Needed: 150 a year of the part that turns a carrier tape at the free end of a guide arm.

The tape carries plastic tips lying flat across it. It is 32 mm wide over the tips and about 1 mm thick, and must not wander sideways or rub on the arm.

Measured from the middle between the arm's two side plates:
- the plates' inner faces lie at ±18 mm;
- a fixed steel pin, 6 mm in diameter, points inward from each plate and ends 8.3 mm from the middle.

The rim of the tape's spool passes 12 mm from the pins' axis. Tape tension reaches 1.6 N, so the part carries 3.2 N at most. It turns slowly, a short pull at a time, and gets no oil because the tips must stay clean.

With 3.2 N, slow turning and no oil, acetal running straight on the steel pins is enough; ball bearings would add parts for nothing. The roller is turned from bar, drilled through and parted off.

The 6.2 mm bore runs freely on the 6 mm pins, which reach about 9 mm into each end. A length of 35.2 mm leaves 0.4 mm to each side plate.

The tape runs on a 16 mm waist between two rims, 20 mm in diameter and 1.5 mm wide. The rims are 32.2 mm apart, so they guide the 32 mm tape. They stand 2 mm above the waist, twice the tape's thickness, so it does not climb out. At a radius of 10 mm they still clear the spool by 2 mm.

CAD program (CadQuery, mm):

```python
"""Roller."""

import cadquery as cq

ARM_Y = 18

end = ARM_Y - 0.4
groove = cq.Workplane("XY").circle(11).circle(8).extrude(end - 1.5, both=True)

result = (
    cq.Workplane("XY")
    .circle(10)
    .circle(3.1)
    .extrude(end, both=True)
    .cut(groove)
)
```
